The controls of an outdoor robot sit in one row on the sloping tail of its steel cover, and the display and key switch need shelter from rain. The tail falls at 62 degrees from the deck's rear edge, and the row lies 45 mm down the slope; measured from the middle, a stop button is at -105 mm, the key at -40, the display at 30 and a gauge 40 mm across at 105 (the key switch is 26 mm across and stands 8 mm off the slope, with the 14 mm grip of its key out to 18 mm, the display is 29 mm tall and stands 2 mm off it), while turn lamps 46 mm across at ±205 must stay in full view. The button's 40 mm head begins 27 mm above the slope and has to be struck with the palm, so nothing may shield it. The cover is 1.5 mm sheet, and 150 are built a year.

Shelter and free access to the stop button pull against each other, and the depth decides between them. Beside the button the hood stands 20 mm off the slope, so the button's head, which begins at 27 mm, lies wholly outside.

At that depth all along, the shelter would fall short. The level roof reaches 22.6 mm out from the slope there, and rain that falls straight past such an edge would wet the key's grip, from which it runs down into the lock, the lower half of the switch's face and the lowest 3 mm of the display. So the roof's front edge runs 13 mm farther out between -60 and -20 mm from the middle, over the key, and 7 mm farther between -20 and 60 mm, over the display. Over the key it reaches 35.6 mm out, past the grip's lower end at 34.9 mm. It stands 31.5 mm off the slope there and 26 mm over the display, which covers both, and it stays 25 mm to the side of the button's head.

It is 290 mm wide, so it spans from the button to the gauge and ends well short of the turn lamps. A level roof, about 11 mm below the deck's edge along the slope, has a cheek folded down at each end. The cheeks end about 65 mm down the slope, and the bottom is open, so water runs out.

The piece is cut and folded from 2 mm DC01, which welds to the steel cover and is coated with it. The cheeks' lower outer corners and the roof's foremost corners are rounded by 5 mm and the edges brushed, as hands come close to them.

CAD program (build123d, mm):

```python
"""Control hood. A shallow roof with two cheeks, welded to the cover; it is there to keep rain off the display and the key.
Drawn where it sits on the robot: x from the middle, y to the rear, z up from the ground; the deck's rear edge is at y = 596, z = 510."""

import math
from collections import defaultdict
from build123d import *

PANEL_T = 2
SEAM_GAP = 0.3  # corners are drawn open, as they leave the brake for the welder
EDGE_BREAK = 0.3  # brushed onto the cut edges of outside pieces that are too large for the tumbler
STERN_Y = 628
DECK_Z = 510
DECK_REAR = (244, 596)
STERN_Z = 449
PANEL_DROP = 45  # the tail's controls, measured down its slope
VISOR_W, VISOR_TOP, VISOR_DEPTH, VISOR_FOOT = 290, 500, 20, 452  # the hood over them
VISOR_BROWS = [(-60, -20, 13), (-40, 60, 7)]  # over key and display, overlapping: from, to, and how much farther out the roof runs
X = Vector(1, 0, 0)
STERN = Plane(origin=(0, DECK_REAR[1], DECK_Z), x_dir=X, z_dir=(0, DECK_Z - STERN_Z, STERN_Y - DECK_REAR[1])).shift_origin(
    Vector(0, DECK_REAR[1], DECK_Z) + Vector(0, STERN_Y - DECK_REAR[1], STERN_Z - DECK_Z).normalized() * PANEL_DROP
)


def mirrored(corners):
    return [(-x, y, z) for x, y, z in reversed(corners)]


def inset(corners, setbacks):
    """A flat outline whose edges are each moved inward by their setback."""
    points = [Vector(corner) for corner in corners]
    normal = facing(points)
    ways = [(b - a).normalized() for a, b in zip(points, points[1:] + points[:1])]
    moved = []
    for k, point in enumerate(points):
        before, after = ways[k - 1], ways[k]
        sine = before.cross(after).dot(normal)
        moved.append(point + (after * setbacks[k - 1] - before * setbacks[k]) / sine)
    return moved


def blunt(points, width):
    """Each corner as a list of points: a needle-sharp one is cut back to that width, which relieves its fold."""
    corners = []
    for k, point in enumerate(points):
        ways = [(points[(k + step) % len(points)] - point).normalized() for step in (-1, 1)]
        corners.append([point + way * width / (ways[0] - ways[1]).length for way in ways] if ways[0].get_angle(ways[1]) < 25 else [point])
    return corners


def facing(points):
    return sum((a.cross(b) for a, b in zip(points, points[1:] + points[:1])), Vector()).normalized()


def common_edge(first, second):
    """The numbers of the edges along which two panels meet, or None."""
    for i, (a, b) in enumerate(zip(first, first[1:] + first[:1])):
        way = (b - a).normalized()
        for k, (c, d) in enumerate(zip(second, second[1:] + second[:1])):
            in_line = max((p - a).cross(way).length for p in (c, d)) < 1e-4
            if in_line and min((c - a).dot(way), (b - a).length) - max((d - a).dot(way), 0) > 1:
                return i, k
    return None


def sheet_metal(thickness, panels, folds=None, relief=0):
    """Folded sheet with an inside radius of one thickness. Each panel is its outer face's sharp corners,
    anticlockwise from outside. folds pairs the panels that hang together (each with the next, if left out);
    others that meet leave a seam. The reliefs at a fold's ends reach so far past it."""
    panels = [[Vector(corner) for corner in panel] for panel in panels]
    folds = folds or [(k, k + 1) for k in range(len(panels) - 1)]
    normals = [facing(panel) for panel in panels]
    setbacks = [[0] * len(panel) for panel in panels]
    bends = []
    for a in range(len(panels)):
        for b in range(a + 1, len(panels)):
            if not (edges := common_edge(panels[a], panels[b])):
                continue
            i, k = edges
            way = (panels[a][(i + 1) % len(panels[a])] - panels[a][i]).normalized()
            angle = math.atan2(normals[a].cross(normals[b]).dot(way), normals[a].dot(normals[b]))
            lean, radius = abs(math.tan(angle / 2)), thickness * (2 if angle > 0 else -1)
            if (a, b) in folds:
                setbacks[a][i] = setbacks[b][k] = abs(radius) * lean + relief
                bends.append((a, i, b, k, way, angle, radius))
            else:
                setbacks[a][i] = setbacks[b][k] = thickness * lean + SEAM_GAP / 2
    flats = [blunt(inset(panel, back), thickness) for panel, back in zip(panels, setbacks)]
    solids = [Solid.extrude(Face(Wire.make_polygon(sum(flat, []))), -normal * thickness) for flat, normal in zip(flats, normals)]
    for a, i, b, k, way, angle, radius in bends:
        origin, inward = flats[a][i][-1], -normals[a] * thickness
        along = lambda panel, corner, which: (flats[panel][corner % len(flats[panel])][which] - origin).dot(way)
        start, end = origin + way * max(0, along(b, k + 1, 0)), origin + way * min(along(a, i + 1, 0), along(b, k, -1))
        section = Face(Wire.make_polygon([start, end, end + inward, start + inward]))
        land, degrees = way.cross(normals[a]) * relief, abs(math.degrees(angle))
        axis = Axis(start + land - normals[a] * radius, way * math.copysign(1, angle))
        solids.append(Solid.revolve(section.translate(land), degrees, axis))
        if relief:
            solids += [Solid.extrude(section, land), Solid.extrude(section.translate(land), land).rotate(axis, degrees)]
    return solids[0].fuse(*solids[1:], tol=1e-4).clean()


def strip(line, widths):
    """Panels of a strip that follows a line of (y, z); its outer face is on the line's right."""
    widths = widths if isinstance(widths, list) else [widths] * (len(line) - 1)
    return [[(w / 2, *a), (-w / 2, *a), (-w / 2, *b), (w / 2, *b)] for a, b, w in zip(line, line[1:], widths)]


def break_edges(part, size):
    """Chamfers a sheet's outline and openings on both faces, but for small holes and reliefs.
    A size of 0 leaves it as it comes off the laser."""
    if not size:
        return
    beside = defaultdict(list)
    for face in part.faces():
        for edge in face.edges():
            if edge.length > (30 if edge.is_closed else 5):
                beside[edge].append(face.normal_at(edge @ 0.5))
    chamfer([edge for edge, ways in beside.items() if len(ways) == 2 and abs(ways[0].dot(ways[1])) < 0.1], size)


edge = EDGE_BREAK

on_slope = lambda plane, x, z: Vector(x, plane.origin.Y + (plane.origin.Z - z) * plane.z_dir.Z / plane.z_dir.Y, z)
x, front = VISOR_W / 2, STERN.offset(VISOR_DEPTH)
brim, foot = on_slope(front, x, VISOR_TOP), on_slope(STERN, x, VISOR_FOOT)
roof = strip([(brim.Y, VISOR_TOP), (on_slope(STERN, x, VISOR_TOP - PANEL_T).Y, VISOR_TOP)], VISOR_W)[0]
cheek = [brim, on_slope(STERN, x, VISOR_TOP), foot, foot + STERN.z_dir * VISOR_DEPTH]
with BuildPart() as part:
    add(sheet_metal(PANEL_T, [roof, cheek, mirrored(cheek)], [(0, 1), (0, 2)]))
    fillet(part.edges().filter_by(Axis.X).group_by(Axis.Y)[-1], 5)
    with BuildSketch(Plane.XY.offset(VISOR_TOP)):
        for start, end, reach in VISOR_BROWS:
            with Locations(((start + end) / 2, brim.Y)):
                RectangleRounded(end - start, 2 * reach, 5)  # its rear half lies in the roof
    extrude(amount=-PANEL_T)
    break_edges(part, edge)

result = part.part
```
